Two parallel girders carry the rails of a travelling cantilever arm. The arm tries to tip: it presses one girder down and lifts the other. We need a piece that ties the two together above each cross sleeper, so that girders and sleeper resist as one deep frame.

Datum: the sleeper's flat top, z = 0, and the first girder's inner face, x = 0. The second girder's inner face is at x = 300 mm. Both girders stand on the sleeper and are 300 mm high, with 12 mm outside corner radii and 8 mm walls. The sleeper is 160 mm wide with 6 mm walls.

Worst case, a single tie passes 20 kN vertically from one girder to the other. The arm's pinion guard travels 3 mm above the girders' tops, so stay below z = 300. The steelwork is welded and painted, and stands in a dusty workshop. Quantity: 1,050 a year.

The load is a vertical shear between two upright faces, so a plain upright plate suits it best. I use 8 mm S235, laser cut to a rectangle and welded to both girders and the sleeper.

The plate is 300 mm long, to fill the gap between the girders. It is 288 mm high, because the girders' flat sides end there: above that, their 12 mm corners curve away and leave nothing to weld against.

Shear is 20,000 / (288 x 8) = 8.7 N/mm². If one end had to take all the bending, the stress would be 20,000 x 300 / (8 x 288² / 6) = 54 N/mm², far below the steel's 235. The spare strength is useful, since stiffness matters more here.

There are no holes or cut-outs. The pinion guard passes 15 mm above the top edge, which lies 12 mm below the girders' tops.

CAD program (FreeCAD, mm):

```python
"""Rail web, drawn lying flat: x runs from girder to girder, y is the height above the sleeper (the brief's z), z the thickness."""

import FreeCAD as App
import Part
from FreeCAD import Vector

RAIL_GIRDER, X_RAIL_XS = (200, 300, 8), (-2380, -1880)
GIRDER_WEB_H, GIRDER_WEB_T = 288, 8  # on each sleeper, from girder to girder


def make_girder_web(x0, x1):
    return Part.makeBox(x1 - x0 - RAIL_GIRDER[0], GIRDER_WEB_H, GIRDER_WEB_T)


result = make_girder_web(*X_RAIL_XS)
Part.show(result)
```
